Inside a switch, a brass yoke above a phenolic floor must be joined to a brass terminal below it. The joint carries 15 A and must stay tight for the switch's life, although the phenolic shrinks and is brittle.

- Floor: 1.4 mm thick, hole 3.3 mm.
- Yoke on top: 0.6 mm thick, hole 2.5 mm.
- Terminal underneath: 1.0 mm thick, hole 2.5 mm.
- A moving contact passes 1.15 mm above the yoke's upper face; keep at least 0.5 mm from it.
- Current density no more than 5 A/mm² where the strips are clamped.
- The joint is closed once all three pieces are in place.
- 200,000 a year.

The clamping force has to bypass the phenolic, so this is a copper rivet with a shoulder in the middle. The shoulder is 3.2 mm across and 1.5 mm long, 0.1 mm more than the floor is thick. Yoke and terminal are clamped against its two faces. A shoulder of 1.4 mm would have no length to spare: a floor moulded only 0.05 mm too thick would take the clamping force itself, and could crack, or shrink and leave the joint loose. The base's designer is asked to keep the floor nowhere thicker than 1.5 mm, and the header must make the shoulder no shorter. On a 1.4 mm floor, yoke and terminal can shift up and down together by 0.1 mm, but stay tight on the rivet. Each face offers π/4 x (3.2² − 2.5²) = 3.1 mm², or 4.8 A/mm².

The ends are 2.4 mm in diameter with a 1.6 mm bore, which runs 0.3 mm into the gripped strip. Only this thin rim is rolled over, so setting does not swell the shank and crack the floor. The rolled heads are 3.4 mm across and 0.4 mm high, which leaves 0.75 mm under the moving contact.

Copper heads cold, and the header forms the shoulder and sinks both ends.

The part in CadQuery (millimetres):

```python
"""Centre rivet."""

import cadquery as cq

MID_CHANNEL = 0.7
POCKET_FLOOR = 2.1  # top of the phenolic floor, and MID_CHANNEL its bottom, both from the underside of the switch's base
LUG_T = 1.0
YOKE_T = 0.6
SHOULDER_D = 3.2
SHOULDER_PLAY = 0.1  # the shoulder is longer than the floor is thick, so that the phenolic is never clamped
SHOULDER_L = POCKET_FLOOR - MID_CHANNEL + SHOULDER_PLAY
RIVET_D = 2.4
TAIL_D = 3.4
TAIL_H = 0.4
TAIL_BORE = 1.6
TAIL_SINK = 0.3
TAIL_L = TAIL_H * (TAIL_D**2 - TAIL_BORE**2) / (RIVET_D**2 - TAIL_BORE**2)  # before it is rolled over


def tubular_end(grip, rolled=True):
    """The end of a semi-tubular rivet, from its shoulder on z = 0 down through the strip that it grips."""
    diameter, length = (TAIL_D, TAIL_H) if rolled else (RIVET_D, TAIL_L)
    return (
        cq.Workplane("XY")
        .circle(RIVET_D / 2)
        .extrude(-grip)
        .faces("<Z")
        .workplane()
        .circle(diameter / 2)
        .extrude(length)
        .faces("<Z")
        .workplane()
        .hole(TAIL_BORE, TAIL_SINK + length)
    )


rolled = True

result = (
    cq.Workplane("XY")
    .circle(SHOULDER_D / 2)
    .extrude(-SHOULDER_L)
    .union(tubular_end(YOKE_T, rolled).rotate((0, 0, 0), (1, 0, 0), 180))
    .union(tubular_end(LUG_T, rolled).translate((0, 0, -SHOULDER_L)))
)
```
